Headlamps on a snow-clearing robot sit behind its plastic front panel. The left lamp needs a clear window that closes the panel's opening.
- Datum: the opening's lower inner corner; u outward, v up.
- The opening has five corners: (0, 0), (126, 0), (126, 14), (20, 36) and (0, 34), with radii of 7, 6, 6, 20 and 7 mm.
- The panel is 3 mm thick. The opening widens slightly toward the front.
- Four LED optics, 17 mm across, end 2 mm behind the panel's rear face. Their centres lie at (24.6, 15.6), (49.5, 13.9), (74.5, 12.1) and (99.4, 10.4).
- The window is put in from behind and must not be pushed out forward or leak.
- Thrown grit, ice, wiping with gloves, sun, -25 to 45 °C.
- 2,000 a year.

Grit at -25 °C would crack acrylic, so the window is moulded in clear polycarbonate, in a UV-stabilised grade. Bare, even this would yellow in the sun and scratch under grit and wiping, so the clear face and rim get a UV-blocking hard coat. At about 0.01 mm it takes next to nothing from the play in the opening. The flange is masked while the coat is sprayed on, so that the adhesive bonds to bare polycarbonate.

The body fills the opening with 0.15 mm of play at the rear and narrows by 1.5 degrees toward the front, which lets it slide in from behind and leave its mould. A flange, 1.5 mm wide and 1.2 mm thick, stops against the panel's back. It gives the adhesive a continuous seat and keeps the lens from coming out forward. With only 2 mm between panel and optics, the flange can't be much thicker.

The part is hollowed from behind, so nearly all the light passes a plain sheet 2 mm thick. Only at the outermost optic, where the sheet is about 13 mm high, does up to 2.6 mm of the optic's edge shine into the rim. In front this rim, about 2.5 mm wide, stands 0.8 mm proud of the panel and takes the scrapes of a branch or a flat hand before the clear face does. Grit and a wiping finger still reach that face, which relies on its hard coat. The gate lies behind the flange, out of the light.

The model, in build123d:

```python
"""Left lamp lens, drawn in the robot's coordinates.

The brief's datum lies at x = 102, z = 352; u runs along +x and v along +z.
The front is toward -y, and the front panel, here called fascia, has its front face at y = -467.
Material: clear UV-stabilised polycarbonate; UV-blocking hard coat on the clear face and rim, none on the flange.
"""

import math
from build123d import *

WALL = 3
DRAFT = 1.5
FASCIA_Y = -467
LAMP_WINDOW = [(102, 352, 7), (228, 352, 6), (228, 366, 6), (122, 388, 20), (102, 386, 7)]


def neighbours(corners):
    """Each corner with its radius and the unit ways to the corner before and after it."""
    points = [Vector(c[0], c[1]) for c in corners]
    for k, (corner, p) in enumerate(zip(corners, points)):
        yield p, corner[2] if len(corner) > 2 else 0, (points[k - 1] - p).normalized(), (points[(k + 1) % len(points)] - p).normalized()


def outline(corners, plane=Plane.XY):
    """A face through corners (u, v) or (u, v, radius)."""
    ends, edges = [], []
    for p, r, back, on in neighbours(corners):
        half = math.radians(back.get_angle(on)) / 2
        ends.append((p + back * (r / math.tan(half)), p + on * (r / math.tan(half))))
        if r:
            edges.append(Edge.make_three_point_arc(ends[-1][0], p + (back + on).normalized() * (r / math.sin(half) - r), ends[-1][1]))
        edges.append(len(ends))
    edges = [Edge.make_line(ends[e - 1][1], ends[e % len(ends)][0]) if isinstance(e, int) else e for e in edges]
    return plane.location * Face(Wire(edges))


def inset(corners, d):
    """The corners of the outline that runs d further in."""
    turn = math.copysign(1, sum(a[0] * b[1] - a[1] * b[0] for a, b in zip(corners, corners[1:] + corners[:1])))
    moved = []
    for p, r, back, on in neighbours(corners):
        convex = math.copysign(1, on.cross(back).Z * turn)
        q = p + (back + on).normalized() * (convex * d / math.sin(math.radians(back.get_angle(on)) / 2))
        moved.append((q.X, q.Y, max(r - convex * d, 0.5) if r else 0))
    return moved


def stack(corners, levels, plane=Plane.XY):
    """A solid through one outline, set in by d at each level (height, d)."""
    return Solid.make_loft([outline(inset(corners, d), plane.offset(h)).outer_wire() for h, d in levels], ruled=True)


def prism(corners, h0, h1, d=0, draft=DRAFT, plane=Plane.XY):
    """An outline, set in by d at h0, that narrows by its draft toward h1."""
    return stack(corners, [(h0, d), (h1, d + abs(h1 - h0) * math.tan(math.radians(draft)))], plane)


def handed(part, side):
    """The left piece, or its mirror image for the right."""
    return part if side > 0 else part.mirror(Plane.YZ)


FACING = Plane.XZ  # sketches in (x, z), heights along -y
side = 1

with BuildPart() as lens:
    add(prism(LAMP_WINDOW, -FASCIA_Y - WALL, 0.8 - FASCIA_Y, 0.15, plane=FACING))
    add(prism(LAMP_WINDOW, -FASCIA_Y - WALL - 1.2, -FASCIA_Y - WALL, -1.5, plane=FACING))  # flange behind the fascia
    add(prism(LAMP_WINDOW, -FASCIA_Y - WALL - 1.2, -FASCIA_Y - 2, 2, plane=FACING), mode=Mode.SUBTRACT)
    add(prism(LAMP_WINDOW, -FASCIA_Y, 1 - FASCIA_Y, 3, -20, FACING), mode=Mode.SUBTRACT)  # leaves a raised rim

result = handed(lens.part, side)
```
